Four of these carry a release bridge above a ring; a heavy canister hangs from the bridge. Heights are from the ring's top face, radii from the canister's axis.

The ring spans radius 138 to 157 and has an M4 thread at 151.5 for each piece. The bridge's top face is at 254, with an M4 thread at radius 57. The canister fills radius 134 up to a height of 56, and narrows above that, but for two thin fins that reach radius 96 up to a height of 232, each 25° round from the nearest piece. It slides down through the ring when released, and nothing may touch it.

The canister pulls down with 300 N, shared by the four. Design for twice that in manoeuvres. Rain and smoke are normal. 800 a year.

Each piece carries 75 N, or 150 N in a manoeuvre, from a small radius out to a larger one. A bent strip does that with one screw at each end, so it is laser-cut from 5052, bent three times and anodised.

It rises straight from the ring with its inner face at radius 138, which leaves 4 mm beside the canister. At a height of 57, just above the canister's shoulder, it leans in by 19° towards the bridge, then turns flat onto it.

The strip is 14 x 4 mm. At the top, the screw sits 15 mm from the bend, so 75 N gives 1.1 N m and about 30 MPa, or 60 in a manoeuvre. The bridge ties opposite straps together, so the foot sees only a little more, about 40 and 80. At 2 mm thickness the top would see four times as much, about 240 MPa, and the strip would yield. Inside bend radii are 5 mm, and both holes are 4.5 mm. The foot's hole begins only 2.3 mm from its bend, and bending would pull it out of round, so it is drilled after bending.

CAD program (FreeCAD, mm):

```python
"""Strap. From the ring to the release bridge; x is the distance from the canister's axis, and the ring's top face is at z = 224."""

import math

import FreeCAD as App
import Part
from FreeCAD import Vector

CLEAR = {2.5: 2.9, 3: 3.4, 4: 4.5, 5: 5.5}
STRAP_T = 4
TILT_Z = 218
HOOP_OUT = 157
UPPER_T = 12
STRAP_W = 14
STRAP_R = 140
STRAP_KNEE = 281
STRAP_TOP = (72, 50)
STRAP_SCREWS = (151.5, 57)
BEAM_Z = 474
BEAM_T = 4
DOWN = Vector(0, 0, -1)


def rounded(*corners):
    """A face in the XZ plane through (x, z) or (x, z, radius) corners."""
    points = [Vector(c[0], 0, c[1]) for c in corners]
    spots = []
    for k, (c, p) in enumerate(zip(corners, points)):
        if len(c) > 2:
            a = (points[k - 1] - p).normalize()
            b = (points[(k + 1) % len(points)] - p).normalize()
            half = a.getAngle(b) / 2
            run = c[2] / math.tan(half)
            middle = p + (a + b).normalize() * (c[2] / math.sin(half) - c[2])
            spots.append((p + a * run, middle, p + b * run))
        else:
            spots.append((p,))
    edges = []
    for k, spot in enumerate(spots):
        edges.append(Part.LineSegment(spots[k - 1][-1], spot[0]).toShape())
        if len(spot) > 1:
            edges.append(Part.Arc(*spot).toShape())
    return Part.Face(Part.Wire(edges))


def beside(path, away):
    """The corners of a path that runs so far to the left of this one."""
    points, out = [Vector(x, y, 0) for x, y in path], []
    ways = [(b - a).normalize() for a, b in zip(points, points[1:])]
    for p, before, after in zip(points, ways[:1] + ways, ways + ways[-1:]):
        mitre = (before + after) * (1 / (1 + before.dot(after)))
        out.append((p.x - away * mitre.y, p.y + away * mitre.x))
    return out


def bent(path, t, radius):
    """The section of a sheet whose middle follows the path, with one inside bend radius."""
    turns = [0, *(1 if (b[0] - a[0]) * (c[1] - b[1]) > (b[1] - a[1]) * (c[0] - b[0]) else -1 for a, b, c in zip(path, path[1:], path[2:])), 0]
    left, right = ([(*p, radius + t * (turn != side)) if turn else p for p, turn in zip(beside(path, side * t / 2), turns)] for side in (1, -1))
    return rounded(*right, *left[::-1])


def drill(shape, points, along, d, depth):
    """Holes that start at the points."""
    return shape.cut([Part.makeCylinder(d / 2, depth, p, along) for p in points])


foot, top = TILT_Z + (UPPER_T + STRAP_T) / 2, BEAM_Z + BEAM_T + STRAP_T / 2
section = bent([(HOOP_OUT + 1, foot), (STRAP_R, foot), (STRAP_R, STRAP_KNEE), (STRAP_TOP[0], top), (STRAP_TOP[1], top)], STRAP_T, 5)
strap = section.translated(Vector(0, -STRAP_W / 2, 0)).extrude(Vector(0, STRAP_W, 0))
strap = drill(strap, [Vector(x, 0, z + STRAP_T / 2) for x, z in zip(STRAP_SCREWS, (foot, top))], DOWN, CLEAR[4], STRAP_T)

result = strap
Part.show(result)
```
